- Datum: rear face of a ring gear, z = 0, positive toward the motor.
- This part closes the gearbox of a robot's leg drive and carries the motor's rotor. 48 a year.
- Gear side: housing bore 90, ending at z = 1.5. The part presses on the ring gear, which is 72.6 inside. Planets turn within 72 diameter, up to 0.3 mm from the datum. The sun gear's neck, 15.5 across, passes the middle.
- Rotor: two ball bearings 12 x 24 x 6 side by side, z = 2 to 14. They must stay put when the drive is warm.
- Motor side: housing 120 outside with a bore of 100, front face at z = 4. Windings start at z = 6. The rotor is hollow, 67 inside, with its web at z = 23.5.
- Four M4 tie screws on a 110 circle pass through.
- The rotor turns at up to 240 rad/s with 10.5 N m peak.

The rotor must run true to both the gears and the stator, so the 90 spigot, the 100 spigot and the bearing bore belong to one turned piece. I choose 7075-T6, as the flange between the two housings is only 2 mm thick.

The bearings sit in a boss of 31 mm that reaches back into the hollow rotor and costs no length. Their bore is 0.012 mm tight, but aluminium grows away from steel as it warms. So a 1.5 mm lip holds them in front and a snap ring behind, with 2 mm of land beyond its groove.

The front face is set back by 0.5 mm inside a diameter of 75. Only the rim touches the ring gear, and the planets run 0.8 mm clear. The motor spigot ends 0.8 mm before the windings. Six milled pockets of 23 mm lighten the disc down to a floor of at least 2 mm, with 7 mm ribs between them.

CAD program (build123d, mm):

```python
"""Large bearing plate. Here z = 0 is the drive's mounting shoulder: the brief's datum lies at z = -29, and the motor toward -z."""

import math
from types import SimpleNamespace
from build123d import *

CLEAR = {2.5: 2.9, 3: 3.4, 4: 4.5, 5: 5.5, 6: 6.6, 8: 9}
PILOT_PLAY = 0.04
BALL_PRESS = 0.012
LEAD_IN = 0.5
RUN_GAP = 1  # between a link and the ring that holds its drive
CLAMP_GAP = 0.5
SPIGOT = 2
PLATE_FLANGE = 2
COVER_H = 6
BOARD_T = 1.6
CARRIER_T = 2.5
MAGNET_H = 2
BOARD_ROOM = 7.5
CHIP_H = 0.9
ENCODER_GAP = 1
SNAP_GROOVE = 0.7
SNAP_GROOVE_W = 1.3
SNAP_LAND = 2
TIE_ANGLES = (45, 135, 225, 315)
LEG_PLUG = SimpleNamespace(name="Leg", w=20, h=8.5, length=12, boot=22, pin=3.5, pins=(-8.5, 6.5), amps=(30, 60), grams=(7, 12))


def drive_size(**sizes):
    """A drive's sizes, with the depths of its stack behind the shoulder."""
    s = SimpleNamespace(**sizes)
    s.out = s.nose_h + RUN_GAP
    s.roller_end = s.setback + s.roller[2]
    s.carrier_end = s.roller_end + CARRIER_T
    s.clamp_seat = s.clamp_l - s.carrier_end + 0.5
    s.gear_end = s.roller_end + s.gear_h
    s.housing_end = s.gear_end + SPIGOT - CLAMP_GAP
    s.plate_end = s.gear_end + SPIGOT + PLATE_FLANGE
    s.ball_end = s.gear_end + SPIGOT + 2 * s.ball[2]
    s.boss_end = s.ball_end + SNAP_GROOVE_W + SNAP_LAND
    s.stack_start = s.plate_end + 2 + s.winding
    s.stack_end = s.stack_start + s.stator[2]
    s.board_back = s.stack_end + BOARD_ROOM
    s.length = s.board_back + COVER_H
    s.rod_end = s.board_back - BOARD_T - CHIP_H - ENCODER_GAP - MAGNET_H
    s.rotor_d = s.stator[1] - 1
    s.rotor_bore = s.rotor_d - 2 * s.rotor_wall
    s.socket_mouth = s.board / 2 - 1.5
    s.shell_end = s.d / 2 + s.shell_proud - s.socket_mouth
    s.stages = [1 + s.teeth[0] // sun for sun in s.teeth[1:]]
    s.ratio = math.prod(s.stages)
    s.sizes = sizes
    return s


LARGE = drive_size(
    name="Large", d=120, nose=96, nose_h=10, bolts=12, bolt=5, bolt_circle=110, bolt_l=14, grip=5, clock=0,
    out_bolts=8, out_bolt=6, out_circle=50, out_l=16, out_grip=6, pilot=32, flange=68, seal=(82, 4),
    roller=(60, 90, 13), roller_name="RB6013", race=74, setback=-3, ring=90, gear_h=19, stage_h=6, module=1, teeth=(72, 18, 24),
    hub=5, hollow=32, clamp=4, clamp_circle=49, clamp_l=16, pin=8, pin_circle=46, stator=(102, 77, 18), winding=2.5, coils=24, rotor_wall=4.5,
    ball=(12, 24, 6), ball_name="6901", ball_race=15.8, sun_shank=8, rod_l=50, tie=4, tie_l=45, board=74, lead=3, leads=(-7, -13.5, 14), plug=LEG_PLUG,
    bridge=(-1, -12.7, 35, 14), magnet=(12, 20, 3), shell_proud=14, rated=68, peak=200, grams=dict(roller=300, ring=310, carrier=220, first=130, sun=14, stator=440, rotor=135))


def level(z):
    return Plane.XY.offset(z)


def polar(diameter, angles):
    return [(diameter / 2 * math.cos(math.radians(a)), diameter / 2 * math.sin(math.radians(a))) for a in angles]


def bolt_circle(diameter, count):
    return polar(diameter, [(k + 0.5) * 360 / count for k in range(count)])


def sink(plane, spots, diameter, depth):
    """Flat-bottomed holes from the plane, against its normal."""
    with Locations(plane), Locations(*spots):
        Cylinder(diameter / 2, depth, align=(Align.CENTER, Align.CENTER, Align.MAX), mode=Mode.SUBTRACT)


def turned(*points):
    """Revolves the half section (diameter, z), or (diameter, z, chamfer) at a chamfered corner, about z."""
    corners = []
    for before, (d, z, *cut), after in zip(points[-1:] + points[:-1], points, points[1:] + points[:1]):
        here = Vector(d / 2, z)
        corners += [here + (Vector(p[0] / 2, p[1]) - here).normalized() * cut[0] for p in (before, after)] if cut else [here]
    revolve(Plane.XZ * Face(Wire.make_polygon(corners)), Axis.Z)


PLATE_POCKETS, PLATE_FLOOR = {"Large": (60, 6, 23), "Medium": (55, 6, 19), "Small": (37, 8, 11)}, 2.5  # circle, count, diameter
s = LARGE

flange, boss, relief = s.gear_end + SPIGOT, s.ball[1] + 7, s.module * s.teeth[0] + 3
bore, groove, groove_end = s.ball[1] - BALL_PRESS, s.ball[1] + SNAP_GROOVE, s.ball_end + SNAP_GROOVE_W
with BuildPart() as part:
    turned((s.ball[1] - 3, -s.gear_end - 0.5), (relief, -s.gear_end - 0.5), (relief, -s.gear_end), (s.ring - PILOT_PLAY, -s.gear_end, LEAD_IN),
           (s.ring - PILOT_PLAY, -flange), (s.d, -flange), (s.d, -s.plate_end), (s.stator[0] - 2 - PILOT_PLAY, -s.plate_end),
           (s.stator[0] - 2 - PILOT_PLAY, -s.plate_end - 1.2, 0.3), (boss, -s.plate_end - 1.2), (boss, -s.boss_end, LEAD_IN),
           (bore, -s.boss_end, LEAD_IN), (bore, -groove_end), (groove, -groove_end), (groove, -s.ball_end), (bore, -s.ball_end), (bore, -flange), (s.ball[1] - 3, -flange))
    sink(level(-flange), polar(s.bolt_circle, TIE_ANGLES), CLEAR[s.tie], PLATE_FLANGE)
    circle, count, pocket = PLATE_POCKETS[s.name]
    sink(level(-s.boss_end).reverse(), bolt_circle(circle, count), pocket, s.boss_end - s.gear_end - PLATE_FLOOR)

result = part.part
```
